A rover's electronics sit under this cover, and we must reach them through a hatch. Rain must stay out. Five a year.

From the hull's middle (x forward), it covers x -271 to 158, y ±97. M4 threads in the hull sides: y ±93, x -238, -214, -144, -116, -50, 35, 118, 138. The hatch lid is 186 × 176 mm, centred at x -15. It needs a 12 mm gasket seat all round and pressed-in M3 standoffs at (72, ±52), (-102, ±52), (30, ±82), (-60, ±82).

Cable grommets for 20 mm holes: (92, 31), (92, 0), (92, -30), (-174, -76), (-200, ±72). M6 antennas: (-164, ±59). Cable saddles, M3: (113, 31), (113, -30). A brace underneath bolts through with M4 at x -238, y ±54 and ±78. The load is about 10 N from a panel frame.

Nearly everything here is an opening, and the load is small, so I use 2 mm 5052 sheet, cut by laser. That thickness also suits the grommets and the pressed-in standoffs.

The hatch opening is the lid less its gasket seat: 162 × 152 mm, with 6 mm corner radii so that the foam can follow. That leaves a strip 21 mm wide along each side. The gasket seat takes 12 of it, and the M4 screw heads fit between the lid and the hull's edge with about 1 mm to spare.

The eight standoff seats are drilled to 4.2 mm after cutting, because a pressed fastener needs a truer hole than the laser leaves. Grommet, antenna, saddle and brace holes stay as cut. The brace's bolts pass through the sheet, so frame and brace clamp it between them and it doesn't carry the frame by itself.

CAD program (CadQuery, mm):

```python
"""Rear deck."""

import cadquery as cq

CLEAR = {3: 3.4, 4: 4.5, 6: 6.6}
HULL_X = 273
HULL_Y = 97
SHEET, SIDE_T = 2, 8
BAY_X = HULL_X - SHEET
EDGE_Y = HULL_Y - SIDE_T / 2
DECK_SCREWS_X = (-214, -50, 35, 118)
DECK_SEAM_X = 158  # the two decks meet under the arm base
# the hatch carries nothing, and slides out sideways under the folded arm
HATCH_X = -15
HATCH_LONG, HATCH_WIDE, HATCH_LAP = 186, 176, 12
HATCH_END_SCREWS, HATCH_SIDE_SCREWS = 52, 45
BASE_SCREW_X = 138
FRAME_X = -252
BRACE_BOLTS = (-78, -54, 54, 78)
BAR_SCREW = 14  # behind the face of the bar
MAST_X = -130
MAST_BASE_SCREWS = 14
ANTENNA_X = -164
ANTENNA_Y = 59
GROMMETS = {"left arm": (92, 31), "right arm": (92, -30), "shoulder": (92, 0), "mast": (-174, -76), "left": (-200, 72), "right": (-200, -72)}
GROMMET_HOLE = 20
SADDLE_X = 120
SADDLE_BOLT = -7
CLINCH_HOLE = 4.2


def corners(x, y, about=(0, 0)):
    return [(about[0] + i * x, about[1] + j * y) for i in (1, -1) for j in (1, -1)]


HATCH_SCREWS = corners((HATCH_LONG - HATCH_LAP) / 2, HATCH_END_SCREWS, (HATCH_X, 0)) + corners(HATCH_SIDE_SCREWS, (HATCH_WIDE - HATCH_LAP) / 2, (HATCH_X, 0))
BAR_SCREWS_X = FRAME_X + BAR_SCREW
TOP_SCREWS_X = (*DECK_SCREWS_X, BASE_SCREW_X, BAR_SCREWS_X, MAST_X - MAST_BASE_SCREWS, MAST_X + MAST_BASE_SCREWS)

hatch_opening = (
    cq.Workplane("XY", origin=(HATCH_X, 0, 0))
    .rect(HATCH_LONG - 2 * HATCH_LAP, HATCH_WIDE - 2 * HATCH_LAP)
    .extrude(SHEET)
    .edges("|Z")
    .fillet(6)
)

result = (
    cq.Workplane("XY", origin=(-BAY_X, 0, 0))
    .box(DECK_SEAM_X + BAY_X, 2 * HULL_Y, SHEET, centered=(False, True, False))
    .cut(hatch_opening)
    .faces(">Z")
    .workplane(origin=(0, 0, SHEET))
    .pushPoints([(x, s * EDGE_Y) for x in TOP_SCREWS_X for s in (1, -1)])
    .hole(CLEAR[4])
    .pushPoints(HATCH_SCREWS)
    .hole(CLINCH_HOLE)
    .pushPoints([(BAR_SCREWS_X, y) for y in BRACE_BOLTS])
    .hole(CLEAR[4])
    .pushPoints([(ANTENNA_X, s * ANTENNA_Y) for s in (1, -1)])
    .hole(CLEAR[6])
    .pushPoints(list(GROMMETS.values()))
    .hole(GROMMET_HOLE)
    .pushPoints([(SADDLE_X + SADDLE_BOLT, GROMMETS[name][1]) for name in ("left arm", "right arm")])
    .hole(CLEAR[3])
)
```
